A toothed belt drives the last axis of a welding robot through this short shaft. The datum is the inner face of its only bearing, a double-row unit of 10 by 26 by 12 mm, which lies from 0 to 12 outward. Inward, a bevel pinion of 10 mm bore and 12 mm length backs onto the bearing. Outward, a pulley of 14 mm bore sits from 15 to 28.5, and before it the shaft passes a fixed 21 mm hole that ends at 14, and a shim of 19 mm bore. The shaft carries 4.5 N m at the peak, in both directions, with frequent reversals, and any play shows at the weld. Pinion and pulley must come off for repair. Build rate is 400 a year.

Reversing torque rules out set screws as drivers. The pinion is held by a 3 mm spring pin across the 10 mm end, and the pulley by a 5 mm key on a 14 mm seat. The keyway is open at the shaft's end, so the key slides in. At the pin hole the torsional stress is about 4,500 N mm / 146 mm³ = 31 MPa.

Between bearing and pulley stands a collar. It starts at 14.4 mm, so that it touches only the bearing's inner ring, and grows to 17 to give the pulley a shoulder. That clears the 19 mm shim by 1 mm all round.

The shaft is turned from heat-treated 42CrMo4 bar, 40.5 mm long, which needs no hardening afterwards. Only the bearing journal is ground, to 10.008 mm for a light press fit.

The model, in OpenSCAD:

```openscad
// Input shaft, along z, with outward up. The datum, the bearing's inner face, lies at z = 73.5.

$fn = 96;
eps = 0.5;

WRIST_BELT_X = 94;
MODULE = 1;
SPUR_TEETH = [17, 79];
PINION_X = MODULE * (SPUR_TEETH[0] + SPUR_TEETH[1]) / 2;
INPUT_BEARING = [10, 26, 12];  // 3000, double-row angular contact
INPUT_BEARING_X = 73.5;

BEARING_END = INPUT_BEARING_X + INPUT_BEARING[2];
BEVEL_BORE = 10;
SHOULDER = 14.4;
BEVEL_PIN = [3, 16];  // the spring pin through the pinion's hub: diameter and length
BEVEL_PIN_AT = 3.5;  // how far it lies from the hub's end at the bearing
J6_PULLEY_W = 11;
J6_PULLEY_HUB = [26, 2.5];
PULLEY_SEAT = 14;
INPUT_COLLAR = 17;
J6_KEY = [5, 12, 3];  // the key is DIN 6885 A: width, length, depth in the shaft
KEY_CORNER = 2.45;
INPUT_START = PINION_X + 13.5;
INPUT_END = WRIST_BELT_X + J6_PULLEY_W / 2 + J6_PULLEY_HUB[1];
INPUT_JOURNAL = INPUT_BEARING[0] + 0.008;
COLLAR_X = WRIST_BELT_X - J6_PULLEY_W / 2;  // the collar stands between the bearing and the pulley
INPUT_PROFILE = [  // diameter, height
    [0, INPUT_START],
    [BEVEL_BORE - 1, INPUT_START],
    [BEVEL_BORE - 0.02, INPUT_START + 0.5],
    [BEVEL_BORE - 0.02, INPUT_BEARING_X],
    [INPUT_JOURNAL, INPUT_BEARING_X + 0.5],
    [INPUT_JOURNAL, BEARING_END],
    [SHOULDER, BEARING_END],
    [INPUT_COLLAR, BEARING_END + 1.3],
    [INPUT_COLLAR, COLLAR_X],
    [PULLEY_SEAT - 0.02, COLLAR_X],
    [PULLEY_SEAT - 0.02, INPUT_END - 0.5],
    [PULLEY_SEAT - 1, INPUT_END],
    [0, INPUT_END]
];
KEY_AT = [0, PULLEY_SEAT / 2 - J6_KEY[2], COLLAR_X + 1 + J6_KEY[1] / 2];

// A profile of [diameter, height], revolved.
module turned(profile) {
    rotate_extrude()
        polygon([for (p = profile) [p[0] / 2, p[1]]]);
}

module rounded_rectangle(size, r) {
    offset(r = r)
        square([size[0] - 2 * r, size[1] - 2 * r], center = true);
}

module cross_pin() {
    translate([0, 0, INPUT_BEARING_X - BEVEL_PIN_AT])
        rotate([90, 0, 0])
            cylinder(d = BEVEL_PIN[0], h = BEVEL_BORE + 2 * eps, center = true);
}

// The keyway runs out through the shaft's end.
module keyway() {
    translate(KEY_AT + [0, J6_KEY[2] + eps, 3])
        rotate([90, 0, 0])
            linear_extrude(J6_KEY[2] + eps)
                rounded_rectangle([J6_KEY[0], J6_KEY[1] + 6], KEY_CORNER);
}

difference() {
    turned(INPUT_PROFILE);
    cross_pin();
    keyway();
}
```
